- Carries 630 A from a busbar to a fuse contact in front of it, and takes the clamp that hangs the switch on that bar.
- Datum: the contact's M8 bolt, x right, y up; depth counts back from the contact's foot face.
- Contact foot: 28 x 36 mm, with 5.2 mm holes at y = ±12 to line it up.
- Busbar: front face 37.5 mm deep, top edge y = 12.5, 20 or 30 mm high.
- Clamp screw: x = 26, y = 0.5, its end 9 mm deep. A 3 mm hexagon key reaches it from the front, through a plastic guide 10.5 mm wide. The clamp's legs leave 37 mm between them and press with 3.4 kN.
- Plastic base in front: screw bosses at x = ±9, y = 31.5.
- Other phases: next busbar's top edge y = -47.5, next strap from x = 64. Keep 8 mm clear.
- Up to +55 °C; 12,000 a year.

The bar lies straight behind the contact, so a strap that simply ran down and back would land on the next phase. This one doubles back. It runs down from the contact, turns to the rear, and rises again along its own bar. Its lowest point is y = -34, which keeps 13.5 mm to the next bar.

The foot is set 26 mm to the right, under the clamp screw, so that the key passes beside the contact. The head widens to x = 44 to join it, 20 mm from the next strap, and a 12 mm hole lets the key and its guide through.

I use copper ETP, 36 x 5 mm: 630 / 180 = 3.5 A/mm². The width also passes between the clamp's legs. A progressive die makes blank, holes and bends with a 5 mm inner radius; tin protects the joints.

Two half-sheared pegs line up the contact. The screws to the base lie above it, outside the current's path.

The part in build123d (millimetres):

```python
"""Top strap. The contact, here called the jaw, has its M8 bolt at x = 0, y = 59.5
and its foot face at z = -55.5; z points forward."""

from functools import cache
from build123d import *

DRAFT = 0.55
M8_CLEAR = 9
FIX_HOLE = 5.5
SINK = 11
BARS = (60, 0, -60)
BAR_FACE = -93
LANES = (26, 0, -29)  # each clamp from its pole, so that the key passes the jaws
JAW_IN = 41.5
JAW_W = 36
JAW_Y = JAW_IN + JAW_W / 2
JAW_FOOT = -55.5
KEY_D, KEY_H, KEY_Y = 5, 1.5, 12
CU_W, CU_T, CU_R = 36, 5, 5  # 180 mm2
CU_BACK = JAW_FOOT - CU_T
HEAD_LOW, HEAD_TOP, HEAD_FIX, FIX_X, CRANK, FOOT_FIX, FOOT_END = 38, 100, 91, 9, 28, -24, -33


def rect(x0, x1, y0, y1):
    return [(x0, y0), (x1, y0), (x1, y1), (x0, y1)]


def drafted(sketch, amount, mode=Mode.ADD, angle=DRAFT):
    """Extrudes a sketch, narrowing it by the draft."""
    plane = sketch.workplanes[0]
    way = plane.z_dir * amount
    blocks = [Solid.extrude(face, way) for face in sketch.sketch.faces()]
    if angle:
        blocks = [b.draft(b.faces() - b.faces().filter_by(plane), Plane(plane.origin, z_dir=way), angle) for b in blocks]
    add(blocks, mode=mode)


def wall(outline, root, tip, mode=Mode.ADD, angle=DRAFT):
    """A drafted wall or pocket from z = root to z = tip."""
    with BuildSketch(Plane.XY.offset(root)) as plan:
        Polygon(*outline, align=None)
    drafted(plan, tip - root, mode, angle)


def posts(places, d, root, tip, mode=Mode.ADD, angle=DRAFT):
    """Round bosses or holes, d across at the root."""
    with BuildSketch(Plane.XY.offset(root)) as plan:
        with Locations(*places):
            Circle(d / 2)
    drafted(plan, tip - root, mode, angle)


def countersinks(places, d, sink, face, depth, flip=180):
    """Holes countersunk from z = face: the rear one, or with no flip the front."""
    with Locations(*[Location((x, y, face), (flip, 0, 0)) for x, y in places]):
        CounterSinkHole(d / 2, sink / 2, depth, 90)


def half_shears(places, d, height, back, front):
    """Pegs pushed out of the front of a sheet."""
    posts(places, d, front, front + height, angle=0)
    posts(places, d, back, back + height, CUT, 0)


def keys(y):
    """The two pegs that line up the jaw at y on its bar."""
    return [(0, y - KEY_Y), (0, y + KEY_Y)]


def strip(plane, path, thickness, radius, width):
    """Sheet metal bent along its middle line."""
    with BuildSketch(plane) as section:
        with BuildLine():
            FilletPolyline(*path, radius=radius + thickness / 2)
        trace(line_width=thickness)
    extrude(section.sketch, width / 2, both=True)


CUT = Mode.SUBTRACT


def strap_path(pole):
    """The middle line (y, z) from the jaw back to the busbar; the first strap doubles back."""
    y, bar = min(BARS[pole], 0) + CRANK, BARS[pole]
    end = bar + (FOOT_END if pole else 20)
    return [(HEAD_LOW, JAW_FOOT - CU_T / 2), (y, JAW_FOOT - CU_T / 2), (y, BAR_FACE + CU_T / 2), (end, BAR_FACE + CU_T / 2)]


def strap_head(pole):
    """Outline and holes (x, y, d) of the end that carries the jaw."""
    lane, half = LANES[pole], CU_W / 2
    holes = [(0, JAW_Y, M8_CLEAR), (FIX_X, HEAD_FIX, FIX_HOLE), (-FIX_X, HEAD_FIX, FIX_HOLE)] + [(lane, BARS[0], 12)] * (pole == 0)
    if not lane:
        return rect(-half, half, HEAD_LOW, HEAD_TOP), holes
    s = 1 if lane > 0 else -1
    return [(-s * half, HEAD_LOW), (lane + s * half, HEAD_LOW), (lane + s * half, 68), (s * half, HEAD_TOP), (-s * half, HEAD_TOP)], holes


@cache
def strap(pole):
    outline, holes = strap_head(pole)
    with BuildPart() as part:
        strip(Plane.YZ.offset(LANES[pole]), strap_path(pole), CU_T, CU_R, CU_W)
        wall(outline, JAW_FOOT, CU_BACK, angle=0)
        for x, y, d in holes:
            posts([(x, y)], d, JAW_FOOT, CU_BACK, CUT, 0)
        half_shears(keys(JAW_Y), KEY_D, KEY_H, CU_BACK, JAW_FOOT)
        if pole:
            countersinks([(LANES[pole], BARS[pole] + FOOT_FIX)], FIX_HOLE, SINK, BAR_FACE, CU_T)
    return part.part


result = strap(0)
```
